- Holds a free-turning front wheel under the swivel pin of a garden robot.
- Datum: ground under the swivel axis; y is rearward, sizes in mm.
- Wheel: radius 43, 46 wide, axis at y 20, z 43; with a 1 mm shim on each side it takes up 48.
- Axle: 8 in diameter, passes through both sides and is held at its ends.
- Swivel pin: its 15 mm collar rests at z 97. A 7.98 spigot reaches down to z 86 and must be held tight.
- Fixed body: begins at z 99 round the pin.
- Worst load: 140 N rearward and 50 N upward at the axle.
- Mud, wet grass and stones; clippings must find a way out.
- 120,000 a year.

Glass-filled nylon gives a tough fork in one piece, without rust or welding. The cheeks are 4 mm thick and 48 mm apart at the axle, with 8.1 mm holes. They taper slightly in height so that the core draws out. The crown is also 4 mm and leaves 7 mm above the wheel for clippings.

The pin's seat is the hard spot. About the middle of the 11 mm spigot, the load gives 140 x 48.5 + 50 x 20 = 7,790 N mm, and 6 x 7,790 / (8 x 11^2) is 48 MPa at its ends. With the direct push it reaches 50 MPa. That is high for wet nylon, though the collar helps, and it needs a test on soaked parts.

A 15 mm boss and a cross rib stiffen the seat. The boss can't go deeper, as it ends less than 2 mm from the wheel. The socket is drilled to 7.9 mm after moulding, so that it grips evenly.

The part in CadQuery (millimetres):

```python
"""Caster fork."""

import math
import cadquery as cq

DRAFT, SLIGHT = 1, 0.7  # on walls; on ribs and in bores
CASTER_R = 43
CASTER_W = 46
TRAIL = 20
FORK_TOP = 99


def tan(degrees):
    return math.tan(math.radians(degrees))


FORK_IN = CASTER_W / 2 + 1
FORK_T = 4
COLLAR_T = 2
STEM_Z = (86, 133)
CROWN_Z = FORK_TOP - COLLAR_T
AXLE_HOLE = 8.1
SPIGOT_BORE = 7.9


def across(corners, x0=-40, x1=40):
    """A side outline (y, z, radius) extruded along X."""
    body = cq.Workplane("YZ", origin=(x0, 0, 0)).polyline([(y, z) for y, z, r in corners]).close().extrude(x1 - x0)
    for y, z, r in corners:
        body = body.edges(cq.selectors.NearestToPointSelector(((x0 + x1) / 2, y, z))).fillet(r)
    return body


def lengthwise(foot, top, r, y0, y1):
    """A symmetric outline, given by its right corners (x, z), extruded along Y and rounded at the top."""
    return (
        cq.Workplane("XZ", origin=(0, y0, 0))
        .polyline([foot, top, (-top[0], top[1]), (-foot[0], foot[1])])
        .close()
        .extrude(y0 - y1)
        .edges("|Y")
        .edges(">Z")
        .fillet(r)
    )


def post(z0, z1, d, draft=DRAFT):
    """A round post, d across at its tip z1 and thicker toward its root z0."""
    return (
        cq.Workplane("XZ")
        .polyline([(0, z0), (d / 2 + abs(z1 - z0) * tan(draft), z0), (d / 2, z1), (0, z1)])
        .close()
        .revolve(360, (0, 0, 0), (0, 1, 0))
    )


def fork_body():
    arm = [(-13, CROWN_Z, 3), (-5, CASTER_R - 24, 22), (TRAIL + 27, CASTER_R - 24, 22), (TRAIL + 21, 72, 20), (24, CROWN_Z, 8)]
    outside = lengthwise((FORK_IN + FORK_T + 0.3, 15), (FORK_IN + FORK_T - 0.5, CROWN_Z + 0.5), 7, -30, 60)
    inside = lengthwise((FORK_IN + 0.3, 14), (FORK_IN - 0.5, CROWN_Z - FORK_T), 4, -31, 61)
    rib_root = CROWN_Z - 3.5
    rib = (
        cq.Workplane("XY", origin=(0, 0, rib_root))
        .rect(2 * (FORK_IN + 1), 2.8)
        .extrude(STEM_Z[0] + 1 - rib_root, taper=SLIGHT)
    )
    return across(arm).intersect(outside).cut(inside).union(post(CROWN_Z - 1, STEM_Z[0], 15)).union(rib)


axle_hole = cq.Workplane("YZ", origin=(-40, TRAIL, CASTER_R)).circle(AXLE_HOLE / 2).extrude(80)
lead_d = SPIGOT_BORE - 0.8 + 2 * (CROWN_Z - STEM_Z[0] + 0.5) * tan(SLIGHT) + 2 * 0.7

result = (
    fork_body()
    .cut(axle_hole)
    .copyWorkplane(cq.Workplane("XY", origin=(0, 0, CROWN_Z)))
    .pushPoints([(0, 0)])
    .cskHole(SPIGOT_BORE, lead_d, 90, depth=CROWN_Z - STEM_Z[0] + 1)
)
```
